A sheet cover on the near end of our wire EDM's table has an upright wall with an opening in it. As the table travels, a fixed bearing bracket passes through. The wall is painted steel DC01, only 1.52 mm thick, and its cut edge is easily bent and unpleasant to touch. Design a trim that stiffens and blunts this edge.

The opening is 110 mm wide and 79 mm high, and open at the foot. The bracket is 100 mm wide and its top passes 13 mm below the opening's roof, so the trim must not narrow the opening. On the wall's outer face there are 51 mm free beside the opening at its foot, and 57 mm above it. Water-based fluid splashes there. The trim carries no load but knocks. Fifty machines a year need one each.

The edge needs thickness, and the opening must keep its size. The trim is therefore a flat frame on the wall's outer face, with its inside edge flush with the opening. The bracket keeps its 5 mm at each side.

It is laser cut from DC01, the same steel as the wall, so it can be welded on and painted together with it. With a TIG seam all round, ground flush at the opening, no screw heads or crevices are left in the spray.

The frame has three sides, each 10 mm wide, and is open at the foot like the opening. Over all it measures 130 x 89 mm. At 3.04 mm thick it brings the edge to 4.56 mm, three times the bare sheet. Welded as one with the wall, such a rim is up to 3³ = 27 times as stiff against bending out of its plane. It needs no bends. The laser leaves its edges sharp, and thickness alone wouldn't blunt the rim, so all the frame's edges but those welded to the wall are broken by 0.5 mm with a file. The wall's own edges at the opening are just as sharp: the cover's designer is asked to have them broken by 0.5 mm too, after welding and before painting.

CAD program (OpenSCAD, mm):

```openscad
// Table cover trim.

$fn = 96;

PLATE = 3.04;
apron = 136;  // from the cover's top down to the wall's foot
width = 110;  // of the opening
roof = 57;    // from the cover's top down to the opening's roof
TRIM_W = 10;
BREAK = 0.5;  // on all edges within reach

function wide(size, middle = 0) = [middle - size / 2, middle + size / 2];
function inset(span) = [span[0] + BREAK, span[1] - BREAK];

// A box over a span of each axis.
module slab(xs, ys, zs) {
    translate([xs[0], ys[0], zs[0]])
        cube([xs[1] - xs[0], ys[1] - ys[0], zs[1] - zs[0]]);
}

// One side of the frame, with all edges broken but those on the wall.
module bar(ys, zs) {
    hull() {
        slab([0, PLATE - BREAK], ys, inset(zs));
        slab([0, PLATE - BREAK], inset(ys), zs);
        slab([0, PLATE], inset(ys), inset(zs));
    }
}

// Origin on the wall's outer face, in the middle of the opening's width and level with the cover's top; +x outward, +z up.
union() {
    for (side = [-1, 1])
        bar(wide(TRIM_W, side * (width + TRIM_W) / 2), [-apron, TRIM_W - roof]);
    bar(wide(width + 2 * TRIM_W), [-roof, TRIM_W - roof]);
}
```
